In a mower's knife drive, an eccentric pushes a rocker through this rod.

1. Centre distance: 83 mm.
2. Eccentric end: a ball bearing 61912, 85 mm outside and 13 mm wide, pressed in.
3. Rocker end: a wrapped bronze bush, 23 mm outside and 10 mm long behind its flange, on a 20 mm pin. It has a grease hole on the side away from the eccentric.
4. The eccentric's throw is 11.5 mm and it turns at 900 rpm. If one knife jams at mid stroke, the motor stalls at 120 Nm.
5. Grease is pumped in through a standard M6 nipple during daily service, with the rod in place.
6. Dust, chaff and rain reach it.
7. 160 a year.

At mid stroke the stalled motor pushes with 120 Nm / 11.5 mm = 10.4 kN. If a knife jams nearer the end of its stroke, the lever is shorter and the push greater: 20.9 kN at half the lever. It acts in the rod's own plane, so a flat plate carries it. I cut the outline by laser from 12 mm S355 and finish both eyes in one set-up on the mill, which keeps them parallel and 83 mm apart.

Twelve millimetres holds the 13 mm bearing over nearly its full width. The big eye is 106 mm outside, with 10.5 mm of wall, and is bored 0.01 mm under the bearing's size for the press fit. The small eye is 42 mm round a 23 mm bore. Its two walls give 228 mm², or 46 MPa at mid stroke and 92 MPa at half the lever. They reach the steel's yield of 355 MPa at 81 kN, when only 1.5 mm of lever is left, but the rocker gives way long before that. It is a 40 by 12 mm bar of the same steel, held 165 mm above the rod's pin and 140 mm below it. Across the 20 mm pin hole its plastic section modulus is 3600 mm³, so it bends for good at 355 MPa × 3600 mm³ × 305 mm / (165 mm × 140 mm) = 17 kN. A jam near the end of the stroke can therefore bend the rocker, but not the rod. After such a jam the rocker must be checked, and replaced if it is bent.

A tapering web joins the eyes and leaves 29 mm of steel between the bores. The nipple's hole enters at the rod's far tip and meets the bush's grease hole, where a grease gun can reach it.

The part in CadQuery (millimetres):

```python
"""Con rod. From the big end toward -x."""

import cadquery as cq

BEARING_TIGHT = 0.01
NIPPLE = 6  # grease nipples, DIN 71412 M6x1
ROD_L = 83
ROCKER_T = 12
BIG_END_D = 85
SMALL_END_D = 42
ROD_BUSH_D = 23
BIG_END_SEAT = BIG_END_D - BEARING_TIGHT

big_end = cq.Workplane("XY").circle(106 / 2).extrude(ROCKER_T)
small_end = cq.Workplane("XY").center(-ROD_L, 0).circle(SMALL_END_D / 2).extrude(ROCKER_T)
shank = (
    cq.Workplane("XY")
    .polyline([(-20, -45), (-20, 45), (-ROD_L - 8, 19), (-ROD_L - 8, -19)])
    .close()
    .extrude(ROCKER_T)
)
nipple_hole = (
    cq.Workplane("YZ", origin=(-ROD_L, 0, ROCKER_T / 2))
    .circle(NIPPLE / 2)
    .extrude(-SMALL_END_D)
)

result = (
    big_end.union(small_end)
    .union(shank)
    .faces(">Z")
    .workplane(origin=(0, 0, ROCKER_T))
    .hole(BIG_END_SEAT)
    .pushPoints([(-ROD_L, 0)])
    .hole(ROD_BUSH_D)
    .cut(nipple_hole)
)
```
